Design the suction duct under a vacuum cutting table. It links eight zone valves to one blower at 0.2 bar below atmosphere.

Take the table's centre as datum, x along and y across. The valves stand on top, 625 mm above the floor, at x = ±372 and ±1,116, y = ±65. Each screws into a round steel socket of 56 mm outside diameter, 25 high, which is welded on; the valve's passage is 40. A relief valve with the same socket hangs underneath at x = 500. The suction pipe, 57 mm bore, enters the side facing −y at x = 975, 550 above the floor. Two 80 mm square steel posts carry the duct from below at x = ±744. Dusty air, two shifts. 120 a year.

A rectangular tube gives flat faces for ten connections, so S235 box section, 200 x 100 x 3, beats a round pipe. The width follows from the valves: a socket at y = 65 reaches 93, and the tube's corner radius starts at 94.

Vacuum pushes the wide walls inward. Over 194 mm of free width, 0.02 MPa gives at most 0.02 x 194² x 0.75 / 3² = 63 MPa, well within the steel, so 3 mm needs no ribs. The inside section is about seven times that of the suction pipe, which keeps the far valves from starving.

The tube is sawn to 2,350, which leaves 31 beyond the last sockets. Its ends stay open for welded caps. Holes are drilled in a jig: 44 mm at each valve, slightly more than the 40 mm passage, and 57 at the suction pipe to match its bore.

CAD program (CadQuery, mm):

```python
"""Manifold. The origin is the tube's middle, 550 above the floor."""

import cadquery as cq

SHEET = 2
HALF_L = 1490
FRAME_X = HALF_L - SHEET
MANIFOLD_TUBE = (200, 100, 3)
ZONE_L = FRAME_X / 2
ZONE_X = [(k - 1.5) * ZONE_L for k in range(4)]
GRID = 40
CHANNEL_Y = [25 + GRID * k for k in range(21)]
PORT_Y = CHANNEL_Y[1]
MAIN_D = 63
PIPE_WALL = 3
MANIFOLD_L = 2350
MANIFOLD_PORT = 44
BLOWER_X = 1050
BLOWER_PORT_X = 75
FILTER_X = BLOWER_X - BLOWER_PORT_X
RELIEF_X = 500


def box_tube(section, length):
    """Hollow section along x, about the origin."""
    w, h, wall = section
    outer = cq.Workplane("XY").box(length, w, h).edges("|X").fillet(2 * wall)
    inner = cq.Workplane("XY").box(length, w - 2 * wall, h - 2 * wall).edges("|X").fillet(wall)
    return outer.cut(inner)


top, wall = MANIFOLD_TUBE[1] / 2, MANIFOLD_TUBE[2]

result = (
    box_tube(MANIFOLD_TUBE, MANIFOLD_L)
    .copyWorkplane(cq.Workplane("XY", origin=(0, 0, top)))
    .pushPoints([(x, s * PORT_Y) for x in ZONE_X for s in (-1, 1)])
    .circle(MANIFOLD_PORT / 2)
    .cutBlind(-wall)
    .copyWorkplane(cq.Workplane("XY", origin=(RELIEF_X, 0, -top)))
    .circle(MANIFOLD_PORT / 2)
    .cutBlind(wall)
    .copyWorkplane(cq.Workplane("XZ", origin=(FILTER_X, -MANIFOLD_TUBE[0] / 2, 0)))
    .circle(MAIN_D / 2 - PIPE_WALL)
    .cutBlind(-wall)
)
```
